We need the back half of a toy robot's hollow head, with the speaker behind the sound outlet. The origin is the head's centre, Y points backward and Z up, in mm.

- The front half ends at y 0 in an oval rim, 73 wide over two flats and 57 high, with a tongue 1.2 high, its outer face 1.08 in from the outside. A raised crest, 20.5 wide and 1.8 high, crosses the top. Its screw bosses end at y -6, at x ±23, z -11.5, for 2.3 mm screws driven from behind.
- Speaker: 27 across, with a rim 2 thick, and 5.5 deep overall. The cone faces back from y 20. A clamp behind its magnet is screwed at x ±19, z 0, on the plane y 14.5.
- The torso's top wall, 2 thick, has its upper face at z -28.6. Its hole is 18.2 across, with a 3.3 wide notch at the back reaching y 10.1. The head must not turn in it.
- Four thin leads come up through the neck.
- Button ears with 4.2 mm stems sit on the X axis, caught between the halves.
- Pull 90 N upward, push 70 N downward, shared with the front half.
- 200,000 a year.

The torso wall has to be gripped from above and below. Half a neck with a 2.1 mm groove does that: a 21 mm shoulder bears the push, and a flange 25 mm wide under the wall takes the pull. Since the shell parts at its seam, the groove needs no side action. A 3 mm key in the torso's notch stops the head from turning, and a 12.6 mm passage leaves room for the leads.

It is an ABS moulding, 2 mm thick at the seam, where a rebate takes the tongue, and 1.5 at the crown. Two tubes reach forward to the front half's bosses. Their 5 mm wells hide the screw heads and leave 1.6 mm under them.

The speaker drops into a 27.3 mm ring and rests on its rim, with open space before the cone. Nineteen 1.8 mm holes, in two rings round a middle one, let the sound out. Bosses beside the ring take the clamp's screws. Half-holes of 4.4 mm at the seam close on the ears' stems.

The model, in CadQuery:

```python
"""Head rear."""

import math
import cadquery as cq

SIDES = (-1, 1)
WALL, CROWN_WALL, THIN, RIB = 2.0, 1.5, 1.6, 1.2  # shells at the seam and at the crown, inner pieces, ribs
DRAFT, FINE_DRAFT = 1.0, 0.6
LIP_HEIGHT = 1.2
PILOT_D = 1.8
CLEAR_D = 2.6
BOSS_D, WELL_D, TUBE_D = 4.6, 5.0, 7.4
LEAD_IN = 0.3
SHOULDER_Z = 128
HEAD_Z = 173
HEAD_HALF_WIDTH, HEAD_R = 38, 28.5
CREST_WIDTH, CREST_LENGTH, CREST_RISE = 20.5, 12.5, 1.8
EAR_SEAT_X = 36.5
EAR_STEM_D = 4.2
NECK_D, NECK_BORE, NECK_END, NECK_FLANGE, NECK_KEY = 18, 12.6, -33.9, (25, 7.5, 3.2), (3, 9.9)
HEAD_SCREWS, HEAD_JOINT_Y = [(-23, -11.5), (23, -11.5)], -6
SPEAKER_D = 27
SPEAKER_RIM = 2
SPEAKER_DEPTH = 5.5
SPEAKER_Y = 20
CLAMP_SCREWS = [(-19, 0), (19, 0)]
SOUND_HOLE_D, SOUND_RINGS = 1.8, [(0, 1), (4.5, 6), (9, 12)]
TORSO_TOP = 16.4
NECK_SEAT_D, NECK_SEAT_Z = 21, SHOULDER_Z + TORSO_TOP - HEAD_Z  # the shoulder under the head that stands on the torso


def tan(degrees):
    return math.tan(math.radians(degrees))


def block(width, zs, depth, draft):
    """A rectangular pad from the seam to the rear, between the heights zs. It narrows by the draft."""
    return (
        cq.Workplane("ZX")
        .center((zs[0] + zs[1]) / 2, 0)
        .rect(zs[1] - zs[0], width)
        .extrude(depth, taper=draft)
    )


def turned(at, start, profile):
    """A profile of (radius, depth) points revolved about an axis along y through at = (x, z)."""
    return (
        cq.Workplane("XY", origin=(at[0], start, at[1]))
        .polyline(profile)
        .close()
        .revolve(360, (0, 0), (0, 1))
    )


def peg(at, d, start, end, draft=0.0):
    """A round boss or hole along y. It has the diameter d at start and narrows by the draft."""
    length = end - start
    return turned(at, start, [(0, 0), (d / 2, 0), (d / 2 - length * tan(draft), length), (0, length)])


def pilot(at, mouth, end):
    """The cored hole for a thread-forming screw, with a lead-in chamfer. It has its diameter half way down."""
    depth = end - mouth
    wide, narrow = (PILOT_D / 2 + s * (depth - LEAD_IN) / 2 * tan(FINE_DRAFT) for s in (1, -1))
    return turned(at, mouth, [(0, 0), (wide + LEAD_IN, 0), (wide, LEAD_IN), (narrow, depth), (0, depth)])


def egg(inset=0.0):
    """The oval of the head, with a flat for each ear."""
    a, r, x = HEAD_HALF_WIDTH - inset, HEAD_R - inset, EAR_SEAT_X - inset
    turn = math.acos(x / a)
    z = r * math.sin(turn)
    tip = x + z * tan(DRAFT)
    return (
        cq.Workplane("XZ")
        .moveTo(-tip, 0)
        .lineTo(tip, 0)
        .lineTo(x, z)
        .ellipseArc(a, r, math.degrees(turn), 180 - math.degrees(turn))
        .close()
        .revolve(180, (0, 0), (-1, 0))
    )


def head_body(inset=0.0):
    return (
        block(CREST_WIDTH - 2 * inset, (15, 40), CREST_LENGTH - inset, 2)
        .intersect(egg(inset - CREST_RISE))
        .union(egg(inset))
    )


def rebate():
    """The room for the front half's tongue in the rim of this half."""
    seam = head_body(WALL / 2).faces("<Y").val()
    return cq.Workplane(obj=cq.Solid.extrudeLinear(seam, cq.Vector(0, LIP_HEIGHT + 0.2, 0)))


def neck():
    """Half the neck. The torso's top wall lies between its shoulder and its flange."""
    base = cq.Workplane("XY", origin=(0, 0, NECK_END))
    height = -HEAD_R + 3 - NECK_END
    key = cq.Workplane("XY", origin=(0, NECK_D / 2 - 1, NECK_END)).box(
        NECK_KEY[0], NECK_KEY[1] - NECK_D / 2 + 1, height, centered=(True, False, False)
    )
    return (
        base.circle(NECK_SEAT_D / 2).extrude(height)
        .intersect(block(2 * NECK_D, (NECK_SEAT_Z, 0), NECK_D, FINE_DRAFT))
        .union(cq.Workplane("XY", origin=(0, 0, NECK_END)).circle(NECK_D / 2).extrude(height))
        .union(block(NECK_FLANGE[0], (NECK_END - 1, NECK_END + NECK_FLANGE[2]), NECK_FLANGE[1], FINE_DRAFT))
        .union(key)
        .intersect(block(2 * NECK_D, (NECK_END, 0), NECK_D, FINE_DRAFT))
    )


# the inside of the shell, whose wall is thinner at the crown than at the seam
crown_shift = (0, WALL - CROWN_WALL, 0)
room = head_body(WALL).translate(crown_shift)
# seat of the speaker
room = (
    room.cut(peg((0, 0), SPEAKER_D + 0.3 + 2 * RIB, SPEAKER_Y - SPEAKER_RIM, HEAD_R, -DRAFT))
    .union(peg((0, 0), SPEAKER_D + 0.3, SPEAKER_Y - SPEAKER_RIM - 1, SPEAKER_Y))
    .union(egg(WALL).translate(crown_shift).intersect(peg((0, 0), SPEAKER_D - 2, SPEAKER_Y, HEAD_R, DRAFT)))
)
for at in CLAMP_SCREWS:
    room = room.cut(peg(at, BOSS_D, SPEAKER_Y - SPEAKER_DEPTH, HEAD_R, -FINE_DRAFT))

tube_limits = egg(WALL / 2).union(cq.Workplane("XY").box(80, 10, 40).translate((0, -5, 0)))

shell = head_body().union(neck()).cut(room).cut(rebate())
for at in HEAD_SCREWS:
    shell = shell.union(peg(at, TUBE_D, HEAD_JOINT_Y, HEAD_R, -FINE_DRAFT).intersect(tube_limits))

# the wire passage in the neck and the seats of the ears
shell = shell.cut(
    cq.Workplane("XY", origin=(0, 0, NECK_END - 4)).circle(NECK_BORE / 2).extrude(-HEAD_R + 6 - NECK_END + 4)
)
for s in SIDES:
    shell = shell.cut(
        cq.Workplane("YZ", origin=(s * (EAR_SEAT_X - 4), 0, 0)).circle((EAR_STEM_D + 0.2) / 2).extrude(s * 7)
    )

for at in HEAD_SCREWS:
    shell = shell.cut(peg(at, WELL_D, HEAD_JOINT_Y + THIN, HEAD_R, -FINE_DRAFT))
    shell = shell.cut(peg(at, CLEAR_D, HEAD_JOINT_Y, 0))
for at in CLAMP_SCREWS:
    shell = shell.cut(pilot(at, SPEAKER_Y - SPEAKER_DEPTH, SPEAKER_Y + 2))
for radius, count in SOUND_RINGS:
    shell = shell.cut(
        cq.Workplane("XZ", origin=(0, SPEAKER_Y, 0))
        .polarArray(radius, 0, 360, count)
        .circle(SOUND_HOLE_D / 2)
        .extrude(-10)
    )

result = shell
```
